The front of a humanoid's left hip bracket needs a smooth cover that survives knocks; 150 are needed a year, and as many mirrored. Take the origin on the hip's swing axis, with x forward, y outward and z up: the bracket's web has its front face at x = 26, which above z = 3 curves back at a radius of 26 mm, and two 2.6 mm holes along x at (y 18, z 8.5) and (y 23.5, z 7), a rear cover ends at x = 21 but comes further forward beyond y = 32.3 and below z = -35.3, and the pelvis cover ends at y = 6.5 and must be cleared while the hip swings 125 degrees either way. Ahead of the web the thigh's cheek turns about the point (y 48.5, z -38) and sweeps a radius of 40 mm.

Since the hip swings past the pelvis, I make the cover part of a cone about the swing axis: 40 mm in radius beside the pelvis, narrowing toward 31 mm at y = 30. It starts at y = 7.2, so the 0.7 mm gap stays the same at every angle. A hollow of 41.5 mm radius lets the thigh's cheek turn 1.5 mm clear.

The shape is rounded all over and differs from left to right. At 150 a year a mould would not pay, so it is sintered in PA12 with a 2 mm wall, and painted.

Two 7 mm bosses stand on the web over its holes. Cut back like the edge round them, they would end 0.5 to 0.8 mm short of it, and the screws would bend the skin instead of clamping the cover. So both run on to the web, their ends hollowed to its 26 mm radius. Tapping screws come from behind, through the rear cover and the web, so one pair holds both covers and no head shows in front. The rear cover's own bosses end at x = 21, which is 0.3 mm short of the web's rear face, so its designer is asked to run them on to x = 21.3. In front of the web the edge starts 0.5 mm or more ahead of it, and above the web it only butts against the rear cover at x = 21. Neither places the cover sideways, so the gap to the pelvis cover is set with a 0.7 mm feeler before the screws are tightened. Between web and pelvis, from z = -24 down to -34, there is room only for a skin 0.1 mm thick, and ahead of the web the thigh's hollow thins the wall there to 0.6 mm. That is too thin to sinter well, so the cover ends at z = -24, where its wall is still 2 mm thick. Below that the web shows through a slot, 4.5 mm wide at most, between pelvis and thigh.

The part in CadQuery (millimetres):

```python
"""Hip lobe left."""

import math
import cadquery as cq

HIP_OUT = 48.5
HIP_DROP = 38
WALL, FAR = 2, 400  # the wall of all covers
HIP_RING = 41
HIP_FRONT = 26.5
SEAT_D, SEAT_END = 70, 32
HIP_SLEEVE, HIP_PLATE, HIP_COVER_SEAM, HIP_LOBE = 38.5, 7.5, 21, 32  # the rear cover leaves the lobe room this far out
LOBE_FOOT = -24  # the lobe ends here: further down the web and the thigh's hollow leave it less than its full wall
HIP_WEB = 26
HUB_HALF = 29
HIP_COVER_SCREWS = [(18, 8.5), (23.5, 7)]  # (y, z); both pass the web where it is thick, far from its loaded edge


def belt(*circles):
    """The outline that a belt round these circles (y, z, radius) encloses; they stand counter-clockwise."""
    runs = []
    for a, b in zip(circles, circles[1:] + circles[:1]):
        runs.append(math.atan2(b[1] - a[1], b[0] - a[0]) - math.acos((a[2] - b[2]) / math.dist(a[:2], b[:2])))

    def on(c, t):
        return (c[0] + c[2] * math.cos(t), c[1] + c[2] * math.sin(t))

    wire = cq.Workplane("YZ").moveTo(*on(circles[0], runs[-1]))
    for k, c in enumerate(circles):
        sweep = (runs[k] - runs[k - 1]) % math.tau
        wire = wire.threePointArc(on(c, runs[k - 1] + sweep / 2), on(c, runs[k]))
        wire = wire.lineTo(*on(circles[(k + 1) % len(circles)], runs[k]))
    return wire.close()


def drum(y, z, radius, x0, x1):
    """A cylinder along x."""
    return cq.Workplane("YZ", origin=(x0, y, z)).circle(radius).extrude(x1 - x0)


def arch(x, z, radius):
    """A block up to x and z, with the edge between them rounded."""
    return (
        cq.Workplane("XY")
        .box(x + 37, FAR, z + 99, centered=False)
        .translate((-37, 0, -99))
        .edges("|Y and >X and >Z")
        .fillet(radius)
    )


def hip_body(w=0.0):
    strap = belt((HIP_OUT, -HIP_DROP, HIP_RING - w), (19, 22, 11.6 - w)).extrude(HIP_FRONT + w / 4)
    crown = arch(30 - w, 32 - w, 27 - w)
    cone = (
        cq.Workplane("ZY")
        .polyline([(0, 7.2 - w), (40 - w, 7.2 - w), (40 - w, 11), (31 - w, 30 - w), (0, 30 - w)])
        .close()
        .revolve(360, (0, 0), (0, 1))
    )
    cone = cone.edges(cq.selectors.NearestToPointSelector((0, 11, 0))).fillet(8)
    cone = cone.faces(">Y").edges().fillet(6 - w)
    start = HIP_FRONT - 0.2 - w
    cone = cone.cut(drum(HIP_OUT, -HIP_DROP, HIP_RING + 0.5 + w, start, start + 50))
    return strap.intersect(crown).union(cone)


def hip_outline(grow=0.0):
    return belt(
        (HIP_OUT, -HIP_DROP, HIP_SLEEVE + grow),
        (12.5, 24, 5 + grow),
        (HIP_PLATE, 29, grow),
        (HIP_PLATE, -36, grow),
    )


def hip_profile(grow=0.0):
    return arch(HIP_WEB + grow, HUB_HALF + grow, 26)


# the cover, with room for the motor's seat and the web
shell = hip_body().cut(hip_body(WALL))
shell = shell.cut(drum(HIP_OUT, -HIP_DROP, SEAT_D / 2 + 0.3, 0, SEAT_END))
shell = shell.cut(hip_outline(0.2).extrude(HIP_FRONT).intersect(hip_profile(0.6)))

# the front bosses come after the cut for the web, so that they stand on its face
inside = hip_body(WALL / 2)
for y, z in HIP_COVER_SCREWS:
    post = drum(y, z, 3.5, HIP_COVER_SEAM, HIP_COVER_SEAM + 90)
    shell = shell.union(post.cut(hip_profile()).intersect(inside))

# clearance and pilot holes for the tapping screws
for y, z in HIP_COVER_SCREWS:
    shell = shell.cut(drum(y, z, 2.6 / 2, 18, 26.1))
    shell = shell.cut(drum(y, z, 1.7 / 2, 25.9, 31.8))

lobe = (
    cq.Workplane("XY")
    .box(FAR, FAR, FAR, centered=False)
    .translate((HIP_COVER_SEAM, HIP_LOBE - FAR, LOBE_FOOT))
)

result = shell.intersect(lobe)
```
